A flow controller for silicon tetrachloride vapour meets the tool's gas lines through an end fitting on each side of its steel body.

- Datum: the body's seat, a flat spot face 22.5 mm across.
- Body port: a bore 15.3 mm wide and 2.7 mm deep for a 12 x 2 mm O-ring, then 9/16-18 UNF down to 12.1 mm.
- Gas line: 1/4 in male face seal, 9/16-18 UNF. Its bead, 7.85 mm across and 0.4 mm high, peaks 24.3 mm above the seat. Keep 15.7 mm back from the peak free for the line's nut.
- At the inlet, the inner end holds a screen 8.03 mm across and 1.5 mm thick. A plug's nose starts 10.9 mm below the seat.
- The panel lies 12.7 mm below the axis.
- Proof pressure is 45 bar. Moisture turns the gas into acid.
- Service staff remove it with hand tools.
- 6,000 a year.

Two threads, a sealing bead and an O-ring neck must share one axis, so this is a turned part with a milled hexagon. 316L, electropolished, suits a gas that forms acid with moisture, and one straight 4.6 mm bore purges easily.

The hexagon seats metal to metal and fixes the bead at 24.3 mm, whatever the O-ring does. It is 19.05 mm across flats, for a 3/4 in spanner. Its corners are turned to 21.8 mm, inside the spot face and 1.8 mm clear of the panel.

Below it, a 12.2 mm neck squeezes the 2 mm cord into 1.55 mm, or 22%. At proof, gas pushes on the 15.3 mm bore with 4.5 × 184 = 830 N, only 8 MPa in the neck's 100 mm².

The stud is 9.9 mm long. That leaves 1.0 mm to the plug's nose, so the screen can't leave its 1.5 mm deep seat. The outlet uses the same part with the seat empty.

The part in CadQuery (millimetres):

```python
"""Fitting."""

import math

import cadquery as cq

UNF_9_16 = (14.29, 1.411, 12.9)
BODY_L = 76.2
SPOT_DEEP = 0.4
SEAT_X = BODY_L / 2 - SPOT_DEEP
GLAND_DEEP = 2.7
OVER_SEALS = 124
TIP_Z = OVER_SEALS / 2 - SEAT_X
FIT_AF, FIT_CORNER, FIT_CHAMFER = 19.05, 21.8, 0.8
FIT_HEX = TIP_Z - 15.7
FIT_BORE, NOSE_D, NOSE_L, NOSE_EDGE, NECK_L = 4.6, 12.2, 4.8, 0.8, 2.2
BEAD_D, BEAD_H, BEAD_R = 7.85, 0.4, 0.8
STUD_L = 9.9  # as the SAE J1926 stud of size 6
SCREEN_D = 8
SCREEN_T = 1.5
SCREEN_LEAD = 0.2


def half_section(points):
    """The section that a turned piece is revolved from: (radius, z) corners."""
    return cq.Workplane("XZ").polyline(points).close()


FLANK = (UNF_9_16[0] - NOSE_D) / 2
FIT_FACE = TIP_Z - BEAD_H
FIT_STUD = [(NOSE_D / 2, -STUD_L), (UNF_9_16[0] / 2, FLANK - STUD_L), (UNF_9_16[0] / 2, -GLAND_DEEP - FLANK), (NOSE_D / 2, -GLAND_DEEP), (NOSE_D / 2, 0),
            (FIT_AF / 2, 0), (FIT_CORNER / 2, FIT_CHAMFER)]
FIT_NOSE = [(FIT_CORNER / 2, FIT_HEX - FIT_CHAMFER), (FIT_AF / 2, FIT_HEX), (NOSE_D / 2, FIT_HEX), (NOSE_D / 2, FIT_HEX + NECK_L),
            (UNF_9_16[0] / 2, FIT_HEX + NECK_L + FLANK), (UNF_9_16[0] / 2, TIP_Z - NOSE_L - FLANK), (NOSE_D / 2, TIP_Z - NOSE_L),
            (NOSE_D / 2, FIT_FACE - NOSE_EDGE), (NOSE_D / 2 - NOSE_EDGE, FIT_FACE)]


def hexagon(af):
    """An endless hexagon prism, corners on x."""
    r = af / 2 / math.cos(math.pi / 6)
    corners = [(r * math.cos(i * math.pi / 3), r * math.sin(i * math.pi / 3)) for i in range(6)]
    return cq.Workplane("XY").polyline(corners).close().extrude(50, both=True)


# sealing bead
bead = cq.Workplane("XZ").moveTo(BEAD_D / 2, TIP_Z - BEAD_R).circle(BEAD_R).revolve(360, (0, 0), (0, 1))

fitting = (
    half_section([(0, -STUD_L), *FIT_STUD, *FIT_NOSE, (0, FIT_FACE)])
    .revolve(360, (0, 0), (0, 1))
    .intersect(hexagon(FIT_AF))
    .union(bead)
    .faces("<Z").workplane(origin=(0, 0, -STUD_L))
    .cboreHole(FIT_BORE, SCREEN_D, SCREEN_T)  # seat for the screen
    .faces("<Z").edges(cq.selectors.RadiusNthSelector(0))
    .chamfer(SCREEN_LEAD)
)

result = fitting
```
